- Keeps a worm wheel at its height on a vertical shaft by spacing it from the bearing below.
- Shaft: 10.005 across, turning at 600 rpm.
- Lower neighbour: the bearing's inner ring, 15.1 across at its face. The seal and outer ring beyond must not be touched.
- Upper neighbour: the wheel's hub, 20 across, 7.5 mm above the ring.
- Around it: a fixed bore of 22.
- Axial load: up to 110 N at the motor's peak.
- Surroundings: worm gear grease.
- Quantity: 200 a year.

The one free choice that matters is the outside diameter. At 14 the sleeve stays inside the inner ring's 15.1, so it cannot rub the seal, and it clears the fixed bore by 4 all round.

The bore is 10.03. It slides over the shaft by hand with 0.025 of play and needs no press, since the end faces do the work. Length is 7.5, the distance to be kept.

Strength is no issue. Inside the 0.3 chamfers the end faces still have about 52 mm², and 110 N gives 2 MPa. The chamfers keep burrs off the ring and ease the sleeve onto the shaft.

It is turned from 303 stainless bar, which cuts cleanly, and passivated.

The model, in CadQuery:

```python
"""Wheel sleeve."""

import cadquery as cq

LEAD_IN = 0.3
SLIP = 0.03
FOOT_T = 13
COLUMN_L = 354
COLUMN_TOP = FOOT_T + COLUMN_L
TOP_T = 17
DECK = COLUMN_TOP + TOP_T
B6000 = (10, 26, 8, 15.1)
HOUSING_H = 53
CASE_SIDE = 49
CASE_Z = DECK + HOUSING_H
CASE_HALF = CASE_SIDE / 2
WORM_Z = CASE_Z + CASE_HALF
CAP_PILOT = 2
WHEEL_W = 12
WHEEL_HUB_L = 5
SHAFT_COLLAR_D = 14
LOW_BEARING_Z = CASE_Z - CAP_PILOT
SLEEVE_Z = LOW_BEARING_Z + B6000[2]
WHEEL_Z = WORM_Z - WHEEL_W / 2
SLEEVE_L = WHEEL_Z - WHEEL_HUB_L - SLEEVE_Z
inside = B6000[0] + SLIP
outside = SHAFT_COLLAR_D
height = SLEEVE_L
edge = LEAD_IN

result = (
    cq.Workplane("XY")
    .circle(outside / 2)
    .circle(inside / 2)
    .extrude(height)
    .edges("%CIRCLE")
    .chamfer(edge)
)
```
